Water at up to 206 bar runs forward through this straight pipe to the nozzle of a facade-cleaning drone. Measured from its rear end, clamps with 14 mm bores hold it at 35 and 120 mm, and a fork supports it at 821 mm, where a rubber sleeve 17 mm across and 40 mm long is glued on the pipe. A threaded stainless end is welded on at each end, in a socket of 14.2 mm bore; the sockets' floors are 1,500 mm apart. The nozzle's tip lies at 1,544 mm and may be knocked sideways with 30 N. Detergent wets it inside and out. The yearly need is 300.

Clamps and sockets fix the outside at 14 mm, which leaves the wall and the metal to choose. Seamless 304 tube welds to stainless ends and doesn't rust. It is sawn to 1,500 mm and passivated after welding.

The knock decides the wall. The tip is 723 mm ahead of the fork, so 30 N gives 21.7 N·m. With 1.5 mm of wall the section modulus is 167 mm³ and the stress 130 MPa. With 1 mm it would be 175 MPa, and pressure would bring it close to the steel's yield of about 205.

Pressure alone is mild: 206 bar puts 87 MPa round the bore. The tube weighs 0.7 kg, and more wall would add weight far ahead of the aircraft's middle. A knock much harder than 30 N will bend it, and it is then replaced together with its welded ends.

CAD program (OpenSCAD, mm):

```openscad
// Lance tube.

$fn = 96;

LANCE_D = 14;
LANCE_WALL = 1.5;
LANCE_L = 1500;
eps = 0.01;

difference() {
    cylinder(d = LANCE_D, h = LANCE_L);
    translate([0, 0, -eps])
        cylinder(d = LANCE_D - 2 * LANCE_WALL, h = LANCE_L + 2 * eps);
}
```
